- Keeps shoes and loose wrapping out of the top and front of a forklift's load wheel.
- Datum: the wheel's axle centre, and the outer face of the steel cheek that carries the axle.
- Tyre: 180 mm diameter, 60 wide, from 3 to 63 mm outboard of the cheek.
- The cheek's top edge is 90 mm above the axle; its front edge is 90 mm ahead.
- Behind the wheel the leg's beam is hollowed round the tyre. Its top, 90 mm above the axle, ends 50 mm behind it.
- An end plate, 10 mm thick, closes the leg 90 mm ahead of the axle. It reaches from 15 mm below the axle to 90 mm above, and only 2 mm outboard of the cheek's outer face, so the tyre's front is open.
- The wheel turns but neither steers nor springs. Expect knocks from pallets and feet, indoors.
- 300 a year.

A fixed wheel lets the guard follow the tyre closely. I roll it to an inner radius of 97 mm, which leaves 7 mm over the 90 mm tyre.

The arc runs from 20° behind the top to 90° ahead of it. Behind, a 15 mm straight tail carries it to within 3 mm of the leg's beam. In front, a straight tail runs 70 mm down and ends 20 mm above the floor.

An arc to 55° with a 10 mm tail would stop short of the end plate, but its front edge would lie 137 mm above the floor, and a shoe would pass under it to the tyre.

The long tail takes 6 mm plate. A 500 N kick at its foot acts 127 mm below the end of the weld and bends the strip there with 64 N m. Over a width of 49 mm that is 217 MPa in 6 mm plate, under the 235 MPa at which S235 yields; 4 mm plate would see about 490 MPa and bend.

From 55° on, both edges are cut back 3 mm, as an uncut edge beside the cheek would run 2 mm into the end plate. The inner edge now passes the plate with 1 mm to spare and still covers the tyre's inner edge. On the truck's other leg the opposite edge lies against the cheek, so one part fits both legs.

It is a strip of 6 mm S235, laser cut and rolled, 55 mm wide. From about 29° ahead of the top the whole strip lies below the cheek's upper edge. From there to 55° its side lies against the cheek and can be welded, without brackets. The outer 8 mm of the tread stays uncovered, and 11 mm from 55° on.

The part in CadQuery (millimetres):

```python
"""Wheel guard. Arches over the load wheel, from the leg beam's end, and reaches down in front of it.

x = 0 is the cheek's outer face, y = 0 lies 1335 mm behind the axle, and z = 0 is the floor, 90 mm below it.
"""

import math
import cadquery as cq

AXLE_Y = 1335
LOAD_WHEEL_D = 180
WHEEL_ARCH_R, WHEEL_GUARD_W, WHEEL_GUARD_T, WHEEL_GUARD_ARC = LOAD_WHEEL_D / 2 + 7, 55, 6, (-20, 90)
WHEEL_GUARD_FOOT = 20  # height of the front tail's end above the floor
WHEEL_GUARD_RELIEF = (55, 3)  # from this angle on, both edges are cut back this far, to pass the end plate on either leg

inner, outer = WHEEL_ARCH_R, WHEEL_ARCH_R + WHEEL_GUARD_T
middle, (rear, front) = WHEEL_ARCH_R + WHEEL_GUARD_T / 2, WHEEL_GUARD_ARC


def tangent(radius, angle, run=0):
    a = math.radians(angle)
    return AXLE_Y + radius * math.sin(a) + run * math.cos(a), LOAD_WHEEL_D / 2 + radius * math.cos(a) - run * math.sin(a)


crown = (rear + front) / 2
tail = LOAD_WHEEL_D / 2 - WHEEL_GUARD_FOOT
part = (
    cq.Workplane("YZ")
    .moveTo(*tangent(inner, rear, -15))
    .lineTo(*tangent(inner, rear))
    .threePointArc(tangent(inner, crown), tangent(inner, front))
    .lineTo(*tangent(inner, front, tail))
    .lineTo(*tangent(outer, front, tail))
    .lineTo(*tangent(outer, front))
    .threePointArc(tangent(outer, crown), tangent(outer, rear))
    .lineTo(*tangent(outer, rear, -15))
    .close()
    .extrude(WHEEL_GUARD_W)
)

angle, depth = WHEEL_GUARD_RELIEF
ahead, rise = 2 * middle * math.sin(math.radians(angle)), 2 * middle * math.cos(math.radians(angle))
for x in (0, WHEEL_GUARD_W - depth):
    relief = (  # all that lies ahead of a line from the axle at this angle
        cq.Workplane("YZ")
        .workplane(offset=x)
        .polyline([(AXLE_Y, 0), (AXLE_Y + ahead, 0), (AXLE_Y + ahead, LOAD_WHEEL_D / 2 + rise), (AXLE_Y, LOAD_WHEEL_D / 2)])
        .close()
        .extrude(depth)
    )
    part = part.cut(relief)

result = part
```
